Body of a pneumatic gripper whose piston swings two jaws. Datum: base centre, z up, x from jaw to jaw, rear +y.
- Piston Ø32, 8 bar, top reaching z 46.5; rod Ø10 with 10x14x2.8 seal.
- Cap Ø33.9, z 0.5 to 8, on a 34x1.5 retaining ring.
- Jaws 14.44 wide, inner radius 22.5, on 6 mm pins at x ±27.6, z 79; 2.3 kN each. M4 set screws lock them at y 15.1.
- Driver 44 long, tongues 11.97 wide and 21.5 across, z 56.5 to 97.8; 1.6 kN sideways; needs grease.
- Cover at z 98.8, M4 at x ±27.6, y ±15.1.
- Adapter: M6 with Ø9 sleeves, rear x ±25, z 50.7; base (-25,-14), (25,14).
- M5 air and throttles, -x side: y 5.3, z 8; y -5.3, z 44. Rear inlets: x -23.3, z 20.7 and 36.6.
- 4 mm switches; front M3: x ±21.4, z 35.8 and 44.2.
- 1,500 yearly.

Features on five sides and 1,500 a year point to milling from 6061-T6 bar, with the cylinder fine-bored on a lathe. Hard anodising gives bore, guides and ways a wearing surface.

The body is 41 mm deep, which leaves 4.5 mm of wall at the middle of each broad face. A switch slot is 4.8 mm deep and would break through there, so the slots sit 12.5 mm off centre, with 3.6 mm left beside the bore.

The jaws run in a 14.5 mm guide. A 12 mm way in each guide wall takes the driver's tongue. Its flanks stay flat for 3.5 mm, the tongue's full reach, before the 5.5 mm corner radius begins. That radius lets a stout cutter reach the pocket floor at z 56, 0.5 mm below the driver.

The cap's seat is 34 mm wide, and a 20 degree cone leads the piston seal from it into the bore. M5 holes in the head open into the ways, for grease.

The part in CadQuery (millimetres):

```python
"""Housing."""

from math import radians, sqrt, tan
import cadquery as cq


class Tap:
    def __init__(self, d, pitch, thread, drill):
        self.d, self.pitch, self.thread, self.drill = d, pitch, thread, drill


DRILL_POINT = 140
EDGE = 0.3  # broken edges and lead-ins
MOUTH = 0.15  # chamfer at tapped holes
SEAL_LEAD_ANGLE, RING_LEAD_ANGLE = 20, 30  # lead-ins for lip seals and for O-rings
BODY_W, BODY_D, BODY_H = 66.4, 41, 56.6
HEAD_W, HEAD_D, HEAD_TOP = 74.4, 40.4, 98.8
HEAD_END_R = 60
CORNER_R = 0.5
GUIDE_W, GUIDE_FLOOR = 14.5, 70
PIVOT_X, PIVOT_Z, PIVOT_D = 27.6, 79, 6
POCKET_L, POCKET_R, POCKET_FLOOR = 63.6, 5.5, 56  # room for the driver and the lobes
WAY_W, WAY_FLANK = 12, 3.5  # an upright way in each guide wall takes the driver's side thrust on its flat flanks
WAY_SPAN = GUIDE_W + 2 * (WAY_FLANK + POCKET_R)
MOUNT_X, MOUNT_Z = 25, 50.7
MOUNT_TAP = Tap(6, 1, 16, 18)
MOUNT_CORE = 5.1  # lets an M5 screw through
SEAT_D, SEAT_DEPTH = 9, 2.1
SINK_D, SINK_DEPTH = 10, 5.5  # takes the head of an ISO 4762 M5 screw
BASE_HOLES = [(-MOUNT_X, -14), (MOUNT_X, 14)]
SENSOR_X, SENSOR_L, SENSOR_MOUTH = 12.5, 50.3, 3.6
SENSOR_D, SENSOR_SUNK, SENSOR_MOUTH_DEPTH = 4.4, 2.6, 3.6  # the round is drilled from the base
BRACKET_X, BRACKET_Z = 21.4, (35.8, 44.2)
BRACKET_TAP = Tap(3, 0.5, 5, 6.5)
PORT_TAP = Tap(5, 0.8, 6.5, 8.5)
PORT_Y = 5.3
OPEN_PORT_Z, CLOSE_PORT_Z = 8, 44
PORTS = [(PORT_Y, OPEN_PORT_Z), (-PORT_Y, CLOSE_PORT_Z)]
INLET_X, INLET_Z = -23.3, (20.7, 36.6)  # plugged inlets in the mounting face
DUCT_D = 2.5
RISER_X, RISER_TOP = -25, (22.5, 45)  # drillings from the base join each inlet to its port
RISER_THREAD = 6.3
THROTTLE_TAP = Tap(PORT_TAP.d, PORT_TAP.pitch, 14.1, 15.4)
FEED_D, FEED_DEPTH = 1.7, 18.5  # from the throttle into the cylinder, measured from the port's face
GREASE_X, GREASE_Z = 5.7, 78.4  # the holes behind these plugs open into the ways
BORE_D, BORE_TOP = 32, 47
CAP_SEAT_D, CAP_SEAT_Z = 34, 7.8  # the piston seal passes groove and lower feed in this wider part, untouched; a cone leads it into the bore
CAP_LEAD = 0.4  # leads the cap's O-ring into the mouth and out of the groove
CLIP_GROOVE_D, CLIP_GROOVE_Z, CLIP_GROOVE_W = 35.7, 2.6, 1.6  # diameter, edge margin and width to DIN 472 for a 34 bore
ROD_SEAL_D, ROD_SEAL_Z, ROD_SEAL_ROOM = 14, 49, 3.2  # a closed groove: the seal is folded in, and hooked out to renew it
ROD_HOLE_D = 11.5
COVER_SCREW_X = PIVOT_X
COVER_SCREW_Y = 15.1
COVER_TAP = Tap(4, 0.7, 8.5, 10.5)
LOCK_TAP = Tap(COVER_TAP.d, COVER_TAP.pitch, 19, 20.5)
BORE_FOOT = CAP_SEAT_Z + (CAP_SEAT_D - BORE_D) / 2 / tan(radians(SEAL_LEAD_ANGLE))
CAP_LEAD_L = CAP_LEAD / tan(radians(RING_LEAD_ANGLE))
CLIP_GROOVE_TOP = CLIP_GROOVE_Z + CLIP_GROOVE_W
FRONT = cq.Plane(origin=(0, -BODY_D / 2, 0), xDir=(1, 0, 0), normal=(0, -1, 0))
BACK = cq.Plane(origin=(0, BODY_D / 2, 0), xDir=(-1, 0, 0), normal=(0, 1, 0))
PORT_END = cq.Plane(origin=(-BODY_W / 2, 0, 0), xDir=(0, -1, 0), normal=(-1, 0, 0))
BASE = cq.Plane(origin=(0, 0, 0), xDir=(1, 0, 0), normal=(0, 0, -1))
HEAD_INSET = (BODY_D - HEAD_D) / 2


def core(tap):
    return tap.d - tap.pitch


def point_length(d):
    return d / 2 / tan(radians(DRILL_POINT / 2))


def tapped(tap):
    return [(tap.d, tap.thread), (core(tap), tap.drill)]


def pairs(a, b):
    return [(i * a, j * b) for i in (-1, 1) for j in (-1, 1)]


def stepped_holes(places, steps, mouth=0.0, point=True):
    """A hole of (diameter, depth) steps below each location, with a chamfered mouth, ending flat or in the drill's point."""
    r = steps[0][0] / 2
    outline, top = [(0, 0), (r + mouth, 0)], mouth
    for d, depth in steps:
        outline += [(d / 2, -top), (d / 2, -depth)]
        top = depth
    outline.append((0, -top - point * point_length(steps[-1][0])))
    hole = (
        cq.Workplane("XZ")
        .polyline(list(dict.fromkeys(outline)))
        .close()
        .revolve(360, (0, 0, 0), (0, 1, 0))
        .val()
    )
    return places.eachpoint(lambda loc: hole.moved(loc), True)


def section(outline):
    """The half section of a round piece, from (diameter, z) corners."""
    return cq.Workplane("XZ").polyline([(d / 2, z) for d, z in outline]).close()


def head_outline():
    """Flat broad faces and convex ends, shared by the head and the cover."""
    x, y = HEAD_W / 2 - HEAD_END_R + sqrt(HEAD_END_R**2 - HEAD_D**2 / 4), HEAD_D / 2
    return (
        cq.Sketch()
        .segment((-x, -y), (x, -y))
        .arc((x, -y), (HEAD_W / 2, 0), (x, y))
        .segment((x, y), (-x, y))
        .arc((-x, y), (-HEAD_W / 2, 0), (-x, -y))
        .assemble()
        .vertices()
        .fillet(CORNER_R)
    )


def way_outline():
    """Both ways, seen from above."""
    return cq.Sketch().rect(WAY_W, WAY_SPAN).vertices().fillet(POCKET_R)


lead = CAP_SEAT_D + 2 * CAP_LEAD
housing = (
    cq.Workplane("XY")
    .box(BODY_W, BODY_D, BODY_H, centered=(True, True, False))
    .edges("|Z")
    .fillet(CORNER_R)
    .union(
        cq.Workplane("XY", origin=(0, 0, BODY_H))
        .placeSketch(head_outline())
        .extrude(HEAD_TOP - BODY_H)
    )
)

# Jaw guides, the driver's ways and the pocket between them
guide = cq.Workplane("XY", origin=(0, 0, GUIDE_FLOOR)).box(
    HEAD_W + 2, GUIDE_W, HEAD_TOP, centered=(True, True, False)
)
ways = (
    cq.Workplane("XY", origin=(0, 0, POCKET_FLOOR))
    .placeSketch(way_outline())
    .extrude(HEAD_TOP - POCKET_FLOOR)
)
pocket = (
    cq.Workplane("XY", origin=(0, 0, POCKET_FLOOR))
    .placeSketch(cq.Sketch().rect(POCKET_L, GUIDE_W).vertices().fillet(POCKET_R))
    .extrude(GUIDE_FLOOR - POCKET_FLOOR)
)
housing = housing.cut(guide).cut(ways).edges(">Z").chamfer(EDGE).cut(pocket)
for y, tap in ((-COVER_SCREW_Y, COVER_TAP), (COVER_SCREW_Y, LOCK_TAP)):
    screws = cq.Workplane("XY", origin=(0, 0, HEAD_TOP)).pushPoints([(-COVER_SCREW_X, y), (COVER_SCREW_X, y)])
    housing = housing.cut(stepped_holes(screws, tapped(tap), MOUTH))

# Cylinder, with the seat of the cap and the grooves of the retaining ring and the rod seal
cylinder = section([
    (0, 0), (lead, 0), (CAP_SEAT_D, CAP_LEAD_L), (CAP_SEAT_D, CLIP_GROOVE_Z), (CLIP_GROOVE_D, CLIP_GROOVE_Z), (CLIP_GROOVE_D, CLIP_GROOVE_TOP),
    (lead, CLIP_GROOVE_TOP), (CAP_SEAT_D, CLIP_GROOVE_TOP + CAP_LEAD_L), (CAP_SEAT_D, CAP_SEAT_Z), (BORE_D, BORE_FOOT), (BORE_D, BORE_TOP),
    (0, BORE_TOP)]).revolve(360, (0, 0, 0), (0, 1, 0))
rod_place = cq.Workplane(BASE).workplane(offset=-BORE_TOP).pushPoints([(0, 0)])
rod_seal = cq.Workplane("XY", origin=(0, 0, ROD_SEAL_Z)).circle(ROD_SEAL_D / 2).extrude(ROD_SEAL_ROOM)
housing = (
    housing.cut(cylinder)
    .cut(stepped_holes(rod_place, [(ROD_HOLE_D, POCKET_FLOOR - BORE_TOP)], EDGE, point=False))
    .cut(rod_seal)
)

# Both broad faces: pivot bores, grease holes and sensor slots
for face in (FRONT, BACK):
    head_face = cq.Workplane(face).workplane(offset=-HEAD_INSET)
    pivots = head_face.pushPoints([(-PIVOT_X, PIVOT_Z), (PIVOT_X, PIVOT_Z)])
    housing = housing.cut(stepped_holes(pivots, [(PIVOT_D, HEAD_D / 2)], EDGE, point=False))
    grease = head_face.pushPoints([(-GREASE_X, GREASE_Z), (GREASE_X, GREASE_Z)])
    housing = housing.cut(stepped_holes(grease, tapped(PORT_TAP), MOUTH))
slots = (
    cq.Workplane("XZ", origin=(0, BODY_D / 2, 0))
    .pushPoints([(-SENSOR_X, 0), (SENSOR_X, 0)])
    .slot2D(2 * SENSOR_L + SENSOR_MOUTH, SENSOR_MOUTH, 90)
    .extrude(SENSOR_MOUTH_DEPTH)
)
slot_mouths = (
    cq.Workplane("XZ", origin=(0, BODY_D / 2, 0))
    .pushPoints([(-SENSOR_X, 0), (SENSOR_X, 0)])
    .slot2D(2 * SENSOR_L + SENSOR_MOUTH + 2 * EDGE, SENSOR_MOUTH + 2 * EDGE, 90)
    .extrude(2 * EDGE, taper=45)
)
for tool in (slots, slot_mouths):
    housing = housing.cut(tool).cut(tool.mirror("XZ"))
sensors = cq.Workplane(BASE).pushPoints(pairs(SENSOR_X, BODY_D / 2 - SENSOR_SUNK))
housing = housing.cut(stepped_holes(sensors, [(SENSOR_D, SENSOR_L)]))

# Mounting holes and bracket threads
for face, recess, depth, mouth in ((FRONT, SINK_D, SINK_DEPTH, MOUTH), (BACK, SEAT_D, SEAT_DEPTH, EDGE)):
    mounts = [(-MOUNT_X, MOUNT_Z), (MOUNT_X, MOUNT_Z)]
    recesses = cq.Workplane(face).pushPoints(mounts)
    housing = housing.cut(stepped_holes(recesses, [(recess, depth)], mouth, point=False))
    threads = cq.Workplane(face).workplane(offset=-depth).pushPoints(mounts)
    housing = housing.cut(
        stepped_holes(threads, [(MOUNT_TAP.d, MOUNT_TAP.thread - depth), (MOUNT_CORE, BODY_D / 2)], MOUTH, point=False)
    )
brackets = cq.Workplane(FRONT).pushPoints([(x, z) for x in (-BRACKET_X, BRACKET_X) for z in BRACKET_Z])
housing = housing.cut(stepped_holes(brackets, tapped(BRACKET_TAP), MOUTH))
base_mounts = cq.Workplane(BASE).pushPoints([(x, -y) for x, y in BASE_HOLES])
housing = housing.cut(
    stepped_holes(
        base_mounts,
        [(SEAT_D, SEAT_DEPTH), (MOUNT_TAP.d, MOUNT_TAP.thread), (MOUNT_CORE, MOUNT_TAP.drill)],
        EDGE,
    )
)

# Air ways: side port, riser, inlet and throttle seat for each chamber
for (y, z), inlet_z, riser_top in zip(PORTS, INLET_Z, RISER_TOP):
    riser = cq.Workplane(BASE).pushPoints([(RISER_X, -y)])
    port = cq.Workplane(PORT_END).pushPoints([(-y, z)])
    inlet = cq.Workplane(BACK).pushPoints([(-INLET_X, inlet_z)])
    housing = (
        housing.cut(stepped_holes(riser, [(PORT_TAP.d, RISER_THREAD), (core(PORT_TAP), riser_top)], MOUTH))
        .cut(stepped_holes(port, tapped(THROTTLE_TAP), MOUTH))
        .cut(stepped_holes(port, [(FEED_D, FEED_DEPTH)]))
        .cut(stepped_holes(inlet, tapped(PORT_TAP), MOUTH))
        .cut(stepped_holes(inlet, [(DUCT_D, BODY_D / 2 - y)]))
    )

result = housing
```
